A vacuum tool is turned from flat to upright by a gear on a horizontal shaft. Design the shaft. Positions run along it from the post's centre line, positive toward the tool.

- Two ball bearings, 40 x 68 x 15 mm, with their outer faces at -45 and +66 mm; a spacer sits between their inner rings.
- Pinion: 30 mm bore, 32 mm long, against the bearing at -45 mm; key 8 x 7 x 28 mm; locknut M30 x 1.5, 7 mm high, with a tab washer.
- Tool flange: 135 mm diameter, eight 9 mm holes on a 114 mm circle, a 30.4 mm centre hole and an 8.2 mm dowel hole 42 mm off centre, in line with one of the eight and a quarter turn from the pinion's key. Its face is at +82 mm.
- Load: tool 16 kg at 0.55 m, panel 30 kg at up to 0.81 m; torque 73 N·m.
- Turns 90° and back. 60 a year.

The bending peaks at the front bearing: 294 N x 0.75 m plus 157 N x 0.49 m is about 297 N·m. On 40 mm that is 47 MPa, easy for C45. I turn shaft and flange from one bar, so there is no weld next to that bearing.

A 48 mm shoulder at +66 mm stops the front inner ring. From there one nut clamps the whole stack: ring, spacer, ring, pinion. The 40 mm seat therefore ends at -44 mm, 1 mm inside the rear bearing's face, so the pinion presses on the ring and not on the shaft.

The tail is 30 mm, threaded for the nut. One 8 mm slot, 4 mm deep, runs in from the end and serves both the key and the washer's tab.

The flange is 12 mm thick. A 30 mm spigot centres the tool, and a pressed dowel sets its angle.

CAD program (CadQuery, mm):

```python
"""Tilt shaft."""

import cadquery as cq

CLEAR = {4: 4.5, 5: 5.5, 6: 6.6, 8: 9, 10: 11, 12: 13.5, 16: 17.5}  # ISO 273 medium
TILT_BEARING_BORE = 40
TILT_NUT_D, TILT_NUT_HEIGHT, TILT_NUT_WASHER, NUT_TIP = 30, 7, 1.25, 4  # KM6, its washer's tab in the pinion's keyway
DOWEL_TIGHT = 7.97
PILOT_H = 5
TILT_HUB_X = (-45, 66)
TILT_FLANGE_D, TILT_FLANGE_X, TILT_PCD, TILT_BOLTS = 135, (70, 82), 114, 8
TILT_SHOULDER, BOOM_PILOT, BOOM_DOWEL = 48, 30, (0, -42)
PINION_W = 30
PINION_HUB_H = 2
KEYWAY_SLOT, KEYWAY_DEPTH = 8, 4

PINION_BACK = TILT_HUB_X[0] - PINION_HUB_H - PINION_W
TILT_END = PINION_BACK - TILT_NUT_WASHER - TILT_NUT_HEIGHT - NUT_TIP
KEYWAY_L = TILT_HUB_X[0] - 3 - TILT_END

(inner, outer), step = TILT_FLANGE_X, TILT_HUB_X[0] + 1
top = outer + PILOT_H

# The turned piece, its chamfers drawn in the half section
shaft = (
    cq.Workplane("XZ")
    .polyline([
        (0, TILT_END),
        (TILT_NUT_D / 2 - 1.5, TILT_END),
        (TILT_NUT_D / 2, TILT_END + 1.5),
        (TILT_NUT_D / 2, step),
        (TILT_BEARING_BORE / 2 - 1, step),
        (TILT_BEARING_BORE / 2, step + 1),
        (TILT_BEARING_BORE / 2, TILT_HUB_X[1]),
        (TILT_SHOULDER / 2, TILT_HUB_X[1]),
        (TILT_SHOULDER / 2, inner),
        (TILT_FLANGE_D / 2 - 1, inner),
        (TILT_FLANGE_D / 2, inner + 1),
        (TILT_FLANGE_D / 2, outer - 1),
        (TILT_FLANGE_D / 2 - 1, outer),
        (BOOM_PILOT / 2, outer),
        (BOOM_PILOT / 2, top - 1),
        (BOOM_PILOT / 2 - 1, top),
        (0, top),
    ])
    .close()
    .revolve(360, (0, 0, 0), (0, 1, 0))
)

# Boom bolts and dowel, through the flange
flange_face = cq.Workplane("XY", origin=(0, 0, outer))
shaft = (
    shaft.copyWorkplane(flange_face)
    .polarArray(TILT_PCD / 2, 0, 360, TILT_BOLTS)
    .hole(CLEAR[8])
    .copyWorkplane(flange_face)
    .pushPoints([BOOM_DOWEL])
    .hole(DOWEL_TIGHT)
)

# The keyway in the spindle's thread, run in from its end
keyway = (
    cq.Workplane("YZ", origin=(TILT_NUT_D / 2 - KEYWAY_DEPTH, 0, TILT_END))
    .slot2D(2 * KEYWAY_L, KEYWAY_SLOT, 90)
    .extrude(KEYWAY_DEPTH + 1)
)

result = shaft.cut(keyway)
```
